Three units hang under the nose of a small electric bus, between two frame rails. They need something to hang from.

- The rails' inner faces are upright and 1,000 mm apart; each is 100 mm high.
- The units' feet are 4 mm thick with 6.6 mm holes. Hole places from the middle, seen from below (x along the bus, y across):
  - brake modulator, 6.5 kg: (−60, 196) and (60, 424)
  - steering pump, 7 kg: (−55, −134) and (55, 134)
  - horn, 0.4 kg: (−25, −389) and (25, −271)
- The units are fitted and changed from below; nobody can reach above once the deck is on.
- Bumps of 3 g; road spray.
- Yearly need: 100.

With no access from above, loose nuts are out: the threads must be in the part itself. A flat plate 6 mm thick gives an M6 screw one diameter of thread, so six tapped holes do the whole job.

The plate is laser-cut from S235, 200 mm wide to take the feet, and 1,000 mm long so that its ends meet both rails and are welded there. It is painted with the frame, with the threads masked.

Strength follows easily. All 13.9 kg at mid-span under 3 g is 409 N, and 409 × 1,000 / 4 = 102 N m. The section modulus is 200 × 6² / 6 = 1,200 mm³, so the stress in the plate alone is 85 MPa; its own 9.4 kg adds 29. That is strong enough without folded lips. The corners are rounded to 4 mm.

The plate alone is not stiff enough, though. Its second moment of area is 200 × 6³ / 12 = 3,600 mm⁴; with the units at mid-span, it would bounce at about 7 Hz if its ends can turn, and at 15 Hz if the welds hold them rigid. Wheels hop at 10 to 15 Hz, and would shake it well beyond 3 g. So the tray has a rib: a 30 × 6 mm flat, 1,000 mm long, welded on edge along the middle of its upper face and to both rails. That raises the second moment to about 68,000 mm⁴, and the bounce to 30 Hz even if the ends can turn.

The rib weighs 1.4 kg, which makes the tray 10.8 kg. The stress under 3 g is highest at the rib's upper edge, where the section modulus is about 2,210 mm³: 46 MPa from the units and 18 from the tray itself, 64 in all. Wheel hop at 15 Hz, half the tray's own 30, is magnified by a third, which makes that 86 MPa.

The model, in build123d:

```python
"""Front tray, drawn as seen from below: x points to the nose and z down. The units hang on the face at z = 6, and the rib stands on the other."""

from build123d import *

SIDES = (-1, 1)
BASE = (Align.CENTER, Align.CENTER, Align.MIN)
BEAM = (50, 100, 4)
RAIL_Y = 525
TRAY_X = 1790
TRAY_T = 6
RIB = (6, 30)  # thickness and height: keeps the tray's bounce above the wheels' hop
FRONT_TRAY = {"Brake modulator": ((200, 150, 150), (TRAY_X, 310)), "Steering pump": ((240, 140, 140), (TRAY_X, 0)), "Horn": ((90, 80, 60), (TRAY_X, -330))}
HEAVY_WIDTH = 170


def rod(d, start, end, mode=Mode.ADD):
    way = Vector(end) - Vector(start)
    with Locations(Plane(start, z_dir=way)):
        Cylinder(d / 2, way.length, align=BASE, mode=mode)


def holes(d, places, plane=Plane.XY, span=(-3000, 3000)):
    for u, v in places:
        rod(d, *(plane.from_local_coords((u, v, w)) for w in span), Mode.SUBTRACT)


def plate(width, height, thickness, *drilled):
    """A rectangular plate with rows of holes: (diameter, places)."""
    with BuildPart() as part:
        with BuildSketch():
            RectangleRounded(width, height, 4)
        extrude(amount=thickness)
        for d, places in drilled:
            holes(d, places)
    return part.part


def feet(size, place):
    """The screw holes of a bought unit, which stands with its length across the shuttle: four on a unit at least HEAVY_WIDTH wide, else two."""
    return [(place[0] + s * (size[1] / 2 - 15), place[1] + t * (size[0] / 2 + 14)) for s in SIDES for t in SIDES if s == t or size[1] >= HEAVY_WIDTH]


def all_feet(units):
    return [hole for size, *places in units.values() for place in places for hole in feet(size, place)]


units = FRONT_TRAY

with BuildPart() as tray:
    add(plate(200, 2 * RAIL_Y - BEAM[0], TRAY_T, (6, [(x - TRAY_X, y) for x, y in all_feet(units)])))
    with Locations((0, 0, -RIB[1])):
        Box(RIB[0], 2 * RAIL_Y - BEAM[0], RIB[1], align=BASE)  # a flat, welded on edge to the plate and to both rails

result = tray.part
```
